Eighteen suspension joints on a toy rover use one kind of pin. Each holds a nylon link or a strut's eye in a plastic fork.

- Fork: 10 mm over both cheeks, 5.4 mm between them, with a straight 1.985 mm hole through both.
- The outer cheek has a recess, 3.3 mm across and 0.6 mm deep. Nothing may stand out of either cheek.
- The eye has a 2.15 or 2.2 mm bore and swings on the pin; the pin itself must not turn or creep out.
- Fitted from the outer side in one push, without a second part.
- Worst load: 30 N across the pin, in the middle of the gap.
- Dry sand and damp hands.
- 540,000 a year.

At more than half a million a year the pin is headed from C10C wire, with hardly any waste, and zinc plated against damp.

The shank is 2 mm, a light press in the holes. A knurl just under the head bites into the outer cheek and keeps the pin from turning or creeping out; the rest stays smooth for the eye. With a plain shank, the press of 0.015 mm could be lost in the moulding tolerance of the holes, and the pin might turn or creep out. The knurl is straight and runs from 0.4 to 1.6 mm under the head, within the 1.7 mm of cheek below the recess. It is 2.1 mm across its crests, a press of 0.115 mm, and is rolled before the pin is plated.

The head is 3.2 mm across and 0.6 mm high, so it fills the recess and ends flush. Under it the shank is 9.2 mm long. It stops 0.2 mm inside the far face and still has 2.1 mm of the inner cheek. The tip's edge is broken by 0.2 mm to find the second hole.

With 30 N in the middle of the 5.4 mm gap, the moment is 30 x 5.4 / 4 = 40 N mm, or about 52 MPa in the shank. This steel carries several times that.

The model, in build123d:

```python
"""Pivot pin."""

from build123d import *

PIN_D = 2
PIVOT_PIN_L, PIVOT_HEAD = 9.2, (3.2, 0.6)  # the head lies flush in the outer cheek
KNURL_D, KNURL_ROOT, KNURL_Z, KNURL_RIDGES = 2.1, 1.9, (0.4, 1.6), 24  # straight, rolled; bites into the outer cheek


def outline(corners, plane=Plane.XY):
    """A closed sketch through corners (u, v) or (u, v, radius)."""
    with BuildSketch(plane) as sketch:
        Polygon(*[c[:2] for c in corners], align=None)
        for u, v, r in (c for c in corners if len(c) > 2 and c[2]):
            fillet(sketch.vertices().sort_by_distance((u, v, 0))[0], r)
    return sketch.sketch


def turned(profile, axis=Axis.Z, mode=Mode.ADD):
    """A revolve of (radius, z) about Z, or of (x, radius) about X."""
    with BuildPart() as feature:
        revolve(outline(profile, Plane.XZ), axis)
    add(feature.part, mode=mode)


def pin_profile(d, length, head=None):
    """Radius and z of a pin that stands on z = 0 with its ends broken; a head (diameter, height) lies under z = 0."""
    r, edge = d / 2, 0.2
    foot = [(0, -head[1]), (head[0] / 2 - 0.7, -head[1]), (head[0] / 2, -head[1] / 2), (head[0] / 2, 0), (r, 0)] if head else [(0, 0), (r - edge, 0), (r, edge)]
    return [*foot, (r, length - edge), (r - edge, length), (0, length)]


with BuildPart() as pin:
    turned(pin_profile(PIN_D, PIVOT_PIN_L, PIVOT_HEAD))
    start, end = KNURL_Z
    core = KNURL_ROOT / 2 - 0.1
    turned([(core, start), (PIN_D, start), (PIN_D, end), (core, end)], mode=Mode.SUBTRACT)  # room for the knurl
    ridges = [Vector(d / 2, 0, 0).rotate(Axis.Z, (k + turn) * 360 / KNURL_RIDGES) for k in range(KNURL_RIDGES) for d, turn in ((KNURL_D, 0), (KNURL_ROOT, 0.5))]
    extrude(outline([(p.X, p.Y) for p in ridges], Plane.XY.offset(start)), end - start, dir=(0, 0, 1))

result = pin.part
```
